Two pairs of lift arms reach into an instrument's chamber through an opening in its rear wall. A cover that travels with the head must keep that opening shut to splashes and stray 254 nm light. Heights are from the machine's base, x from the middle of the opening.
- Opening: 232 mm wide, from height 52 to 272.
- The head moves 22.5 mm to either side of the middle, and 25 mm at its hard stops.
- Four M3 spacers on the head, at 90 mm either side of its centreline and heights 56 and 270, end 4 mm behind the wall.
- Arms: 8 mm thick, 76 mm either side of the head's centreline. Where they pass through, they sweep heights 60 to 265.
- A 60 mm exhaust duct stands on the back of the wall at x = 208, height 225.
- The chamber is wiped with 70% ethanol daily.
- The part carries only itself. 300 a year.

The cover must close a 232 mm opening while it moves 25 mm each way, so it needs at least 232 + 50 = 282 mm. I make it 292 mm, which still laps the opening's edge by 5 mm at the hard stops. Much wider would not do: at the right-hand stop its edge is at 171 mm and the duct begins at 178. Its height of 230 mm laps the opening by 4 mm below and 6 mm above.

It carries no load, so 1 mm sheet is enough, and it stays flat without bends. At that thickness it stands 3 mm behind the wall and slides past without touching. Stainless 304 takes ethanol and UV with no coating to wear. A laser cuts the outline and all openings in one go.

The two arms on each side share a slot 11 mm wide, 1.5 mm clear on either side, and 212 mm long, which leaves about 2 mm below the sweep and 5 mm above. The arms fill only a small part of these slots, so bare slots would not keep the opening shut: two gaps 11 mm wide and 212 mm long would let splashes and 254 nm light through. I therefore close each slot with two lips of 0.5 mm black silicone sheet, 10 mm wide and 216 mm long, which take ethanol and UV too. They start as one strip 20 mm wide, bonded to the front of the cover with silicone adhesive and then slit from end to end, so that they meet on the slot's centreline and part only around the arms. The cover goes on from the front, so the arms fold the lips forward into the wall's opening. There is room for that even at the hard stops, where the lips' outer edges are at 76 + 10 + 25 = 111 mm and the opening's edge is at 116. Only the 4.5 mm beside each slot is bonded; the lips' ends stay loose, because the arms come within 2 mm of the slot's lower end. I ask the arms' designer for 3 mm bevels on their upper and lower edges where they pass through the lips, so that they part them without catching. A small gap stays above and below each arm, where the lips close again. The four screw holes are 3.6 mm for M3, so the slots can be centred on the arms before the screws are tightened.

The model, in CadQuery:

```python
"""Shield. z = 0 lies 20 mm below the brief's zero height, x = 0 on the head's centreline, y = 0 at the spacers' ends."""

import cadquery as cq

SIDES = (-1, 1)
THIN = 1
LOOSE_M3 = 3.6
ARM_X = 76
SHIELD_HALF, SHIELD_Z, SHIELD_SLOT = 146, (68, 298), (11, 78, 290)
LIP, SLIT = (10, 216, 0.5), 0.1  # silicone; the slit is a knife cut, drawn 0.1 wide
STANDOFFS = [(s * 90, z) for s in SIDES for z in (76, 290)]


def panel(spots, width, low, high, r):
    """Upright rounded panels, from low to high, centred on each x in spots."""
    return (
        cq.Workplane("XZ")
        .pushPoints([(x, (low + high) / 2) for x in spots])
        .rect(width, high - low)
        .extrude(THIN)
        .edges("|Y")
        .fillet(r)
    )


width, low, high = SHIELD_SLOT
slots = panel([s * ARM_X for s in SIDES], width, low, high, 1)
holes = cq.Workplane("XZ").pushPoints(STANDOFFS).circle(LOOSE_M3 / 2).extrude(THIN)

sheet = panel([0], 2 * SHIELD_HALF, *SHIELD_Z, 3).cut(slots).cut(holes)  # what the laser cuts

# Two lips close each slot from the front; they are drawn without the arms between them
lips = (
    cq.Workplane("XZ", origin=(0, -THIN, 0))
    .pushPoints([(s * ARM_X + t * LIP[0] / 2, (low + high) / 2) for s in SIDES for t in SIDES])
    .rect(LIP[0] - SLIT, LIP[1])
    .extrude(LIP[2])
)
shield = sheet.union(lips)

result = shield
```
